- Carries one axial fan under the sheet-steel ceiling of a transformer room. The fan blows up into a shallow roof cavity.
- Datum: ceiling underside, centre of its opening. The opening is 360 mm square.
- Fan: 3.6 kg, plate 340 mm square, fixed from below by four 4.8 mm tapping screws at x, y = ±150 mm. Its round case is 260 mm across and stands 75 mm above the plate's seat.
- The case must stay below the ceiling, so that the cavity remains free for air.
- The fan's cable comes from the front, 40 mm below the ceiling, through a rubber grommet for a 32 mm hole.
- Warm, damp, dusty air at 1,400 m³/h; light vibration.
- Two per station, 600 a year.

With a case 75 mm tall that may not rise past the ceiling, the fan's seat has to hang lower. An open-topped tray 80 mm deep leaves 5 mm above the case.

The tray is 380 mm square, so its rim lands outside the 360 mm opening and can be welded to the ceiling from below. It also leaves a flat face wider than the fan's 340 mm plate.

I use 1.5 mm DC01, laser-cut, folded on four sides and painted after welding. At 600 a year a drawing tool isn't worth its price. The fan weighs only 35 N, and the folded walls stiffen the face.

The central hole is 270 mm, 5 mm clear all round the case. Four 3.8 mm pilot holes take the tapping screws. The 32 mm cable hole sits halfway up the front wall.

The part in CadQuery (millimetres):

```python
"""Fan box, drawn upside down: z = 0 is the underside of its face, 80 mm below the ceiling; as fitted, z points down and +Y to the front."""

import cadquery as cq

BEND_R, CORNER_GAP = 4, 0.3  # of folded panels
SCREW_PILOT = 3.8
GROMMET_D = 32
CEILING_T = 1.5
FAN_CUT = 270
FAN_BOX = 380
FAN_DROP = 80
FAN_SCREWS = 300


def rounded_block(w, length, h, r):
    """A block standing on z = 0, with its two top edges along Y rounded."""
    return (
        cq.Workplane("XY")
        .box(w, length, h, centered=(True, True, False))
        .edges("|Y and >Z")
        .fillet(r)
    )


def tray(size, depth, t):
    """A square panel with its face on z = 0 and four flanges toward -z, which close at the corners behind a relief."""
    length = size - 2 * (t + BEND_R)
    channel = rounded_block(size, length, depth, BEND_R + t).cut(
        rounded_block(size - 2 * t, length, depth - t, BEND_R)
    )
    flanges = (
        cq.Workplane("XY")
        .rarray(size - t, 1, 2, 1)
        .rect(t, size - 2 * (t + CORNER_GAP))
        .extrude(depth - t - BEND_R - 1)
    )
    folded = channel.union(flanges).translate((0, 0, -depth))
    return folded.union(folded.rotate((0, 0, 0), (0, 0, 1), 90))


grommet = (
    cq.Workplane("XZ")
    .center(0, -FAN_DROP / 2)
    .circle(GROMMET_D / 2)
    .extrude(-FAN_BOX)
)

box = (
    tray(FAN_BOX, FAN_DROP, CEILING_T)
    .faces(">Z")
    .workplane(origin=(0, 0, 0))
    .hole(FAN_CUT)
    .rarray(FAN_SCREWS, FAN_SCREWS, 2, 2)
    .hole(SCREW_PILOT)
    .cut(grommet)
)

result = box
```
